- Half of a die pair that presses a Ø8 copper barrel on 10 mm² cable into a hexagon 6.4 across flats. Upper and lower halves must be interchangeable.
- Slides in two facing grooves of a fork: 34.6 across, 10.4 wide. The grooves' lower corners have a 9 mm radius, and the lower die's back rests 4 mm above their floor.
- The lower back sits on a Ø21.8 ram with a Ø12 magnet in its face, which must hold the die.
- The upper back carries a thrust block. With the ram home and the block fully raised, 48 mm lie between ram and block, and the pair must then stand 12 mm open.
- Load: 78.5 kN, finally face on face.
- The barrel must not be cut at the edges of the crimp.
- Make 10,000 halves a year.

The room sets the outline. Of the 48 mm, 12 are opening, so each half is 18 mm high. A plan of 34 x 10 mm slides in the grooves with 0.6 and 0.4 mm of total play. The back's corners are cut 1.5 mm in and 3.5 mm up, which clears the grooves' 9 mm radius when the ram is home.

S7 tool steel at 50 HRC stands the shock and is magnetic. The halves are investment cast, hardened, then ground where they meet. Casting gives the hexagon and its mouths in one step.

The parting plane runs through two corners of the hexagon, so the barrel is not undercut. The other corners have a 1.6 mm radius against cracking. At both ends a cone opens from Ø8.8 to Ø14.4 over 2.5 mm, which gives the barrel room to swell. That leaves about 245 mm² of face, which carries the full load at 320 MPa.

The hexagon ends at each cone in a square step, 1.2 mm high at the flats, where the barrel is pressed in by 0.8 mm. A sharp edge would cut it there, so the hexagon's edge at both ends has a radius of 0.5 mm, cast with the rest. That leaves 4 mm of the hexagon's length at full size. At the parting plane the radius reaches out to Ø8.54, so a cone that starts at Ø8.4 would have no room for it.

CAD program (build123d, mm):

```python
"""Die 10. One half, its parting face on z = 0 and its back below."""

from build123d import *

HEXAGONS = {10: 6.4, 16: 7, 25: 8.2, 35: 10.3, 50: 11.8, 70: 13.5, 95: 15.5, 120: 17}
DIE_W, DIE_H, DIE_T, DIE_CORNER, FLARE, FLARE_DEEP = 34, 18, 10, 3.5, (1.2, 4), 2.5
DIE_HEEL, HEXAGON_R = 1.5, 0.25  # width of the back's chamfers; root radius as a share of the hexagon
HEXAGON_EDGE = 0.5  # radius at the hexagon's ends, which would cut the barrel if sharp
DOWN = (Align.CENTER, Align.CENTER, Align.MAX)
size = 10

across = HEXAGONS[size]
mouth = [across / 2 + relief * HEXAGONS[10] / across for relief in FLARE]  # narrower on the large sizes, which have less back
with BuildPart() as die:
    Box(DIE_W, DIE_T, DIE_H, align=DOWN)
    chamfer(die.edges().filter_by(Axis.Y).group_by(Axis.Z)[0], DIE_HEEL, DIE_CORNER, reference=die.faces().sort_by(Axis.Z)[0])
    with BuildSketch(Plane.XZ) as groove:
        RegularPolygon(across / 2, 6, major_radius=False)
        fillet(groove.vertices().group_by(Axis.Y)[0], HEXAGON_R * across)
    extrude(amount=DIE_T, both=True, mode=Mode.SUBTRACT)
    with Locations(Plane.XZ.offset(DIE_T / 2), Plane.ZX.offset(DIE_T / 2)):  # bell mouths give the barrel room to swell
        Cone(*mouth, FLARE_DEEP, align=DOWN, mode=Mode.SUBTRACT)
    fillet(die.edges().filter_by(Axis.Y, reverse=True).sort_by_distance((0, 0, 0))[:10], HEXAGON_EDGE)  # five edges at each end

result = die.part
```
